Four optical modules and their circuit board need a common front plate on a small tilting head. Datum: the centre of the plate's back face; x to port, y up, z forward.

The head's body behind it is 33 × 33 mm with 3.5 mm corner chamfers. It has M1.6 threads at (±13.3, ±12.9). Three modules have 10.9 mm barrels, at (7, 7.5), (-7, 7.5) and (-7, -7.5). The fourth, at (7, -7.5), has a window 6.9 × 7.9 mm with 1.6 mm corners. All have bodies 12.4 mm across and 4 mm deep behind the plate, and are bonded in. The board lies against the bodies' backs and has a 2.2 mm hole at its centre for an M2 screw.

The modules weigh 12 g and must stay square to each other. Splashing water must not get past the front. One per aircraft, 400 yearly.

The plate sets the direction of every lens, so its ports and its back face are milled in one setting from 6061. It is then turned over and faced to 3 mm.

The round ports are 11 mm and the window 7 × 8 mm. That leaves 0.05 mm round each module for the adhesive that also keeps water out. Neighbouring round ports keep at least 3 mm of metal between them.

The board needs a support at its centre. Between the four module bodies there is free space of about 4 mm radius, so a post 5 mm across fits with 1.5 mm to spare. It is 4 mm long, the same as the bodies, so the board lies flat on both. The post is tapped M2 for 4 mm. The drill goes 5.2 mm deep and stops 1.8 mm short of the front, which leaves no leak there.

The outline follows the body behind, with 1.8 mm holes at its four threads.

Screwed on dry, the plate would let splashing water creep between it and the body to the board, from the edge and from the four screw holes. So the body's whole rim, round the four threads too, gets a thin film of neutral-cure silicone sealant just before the plate is screwed on. The plate needs no groove for it. Whoever opens the head for a repair cleans both faces and seals them afresh.

CAD program (build123d, mm):

```python
"""Camera plate."""

from build123d import *

CLEAR = {1.6: 1.8, 2: 2.4, 2.2: 2.6, 2.5: 2.9, 3: 3.2}  # clearance hole by screw
TAP_DRILL = {1.6: 1.25, 2: 1.6, 2.5: 2.05, 3: 2.5}
UP = (0, 0, 1)
HEAD_HALF = 16.5
HEAD_CHAMFER = 3.5
HEAD_PLATE_T = 3
HEAD_SCREW = (13.3, 12.9)
LENS_Y = 7
LENS_Z = 7.5
LENS_D = 11
IR_WINDOW = (7, 8)
MODULE_H = 4
HEAD_POST_D = 5
HEAD_POST_TAP = 4
HEAD_POST_DRILL = 5.2


def seats(out, points):
    """Planes at these points; their z points along out."""
    return [Plane(origin=p, z_dir=out) for p in points]


def level(points, z):
    return [(x, y, z) for x, y in points]


def both(half):
    return (-half, half)


def sunk(seat, depth):
    return seat.offset(-depth).location


HEAD_HOLES = [(y, z) for y in both(HEAD_SCREW[0]) for z in both(HEAD_SCREW[1])]
ROUND_PORTS, IR_PORT = [(LENS_Y, LENS_Z), (-LENS_Y, LENS_Z), (-LENS_Y, -LENS_Z)], (LENS_Y, -LENS_Z)
CUT = Mode.SUBTRACT


def outline(corners, plane=Plane.XY):
    """A polygon; a corner's third number is its radius."""
    with BuildSketch(plane) as sketch:
        with BuildLine():
            FilletPolyline([c[:2] for c in corners], radius=[c[2] if len(c) > 2 else 0 for c in corners], close=True)
        make_face()
    return sketch.sketch


def rounded(us, vs, radius, plane=Plane.XY):
    with BuildSketch(plane) as sketch, Locations((sum(us) / 2, sum(vs) / 2)):
        RectangleRounded(us[1] - us[0], vs[1] - vs[0], radius)
    return sketch.sketch


def centred(size, radius, plane=Plane.XY):
    return rounded(both(size[0] / 2), both(size[1] / 2), radius, plane)


def pegs(places, d, start, end, mode=Mode.ADD):
    """A cylinder at each seat, from one depth under it to another."""
    with Locations(*[sunk(p, (start + end) / 2) for p in places]):
        Cylinder(d / 2, abs(end - start), mode=mode)


def disc(d, z0, z1, mode=Mode.ADD, at=((0, 0),)):
    pegs(seats(UP, level(at, 0)), d, -z0, -z1, mode)


def head_outline(z):
    a, b = HEAD_HALF, HEAD_HALF - HEAD_CHAMFER
    return outline([(a, -b), (a, b), (b, a), (-b, a), (-a, b), (-a, -b), (-b, -a), (b, -a)], Plane.XY.offset(z))


with BuildPart() as plate:
    extrude(head_outline(0), HEAD_PLATE_T)  # silicone seals its back to the body's whole rim
    disc(HEAD_POST_D, -MODULE_H, 0)
    disc(LENS_D, 0, HEAD_PLATE_T, CUT, ROUND_PORTS)
    extrude(Pos(*IR_PORT) * centred(IR_WINDOW, 1.6), HEAD_PLATE_T, mode=CUT)
    disc(CLEAR[1.6], 0, HEAD_PLATE_T, CUT, HEAD_HOLES)
    disc(TAP_DRILL[2], -MODULE_H, HEAD_POST_DRILL - MODULE_H, CUT)
    disc(2, -MODULE_H, HEAD_POST_TAP - MODULE_H, CUT)

result = plate.part
```
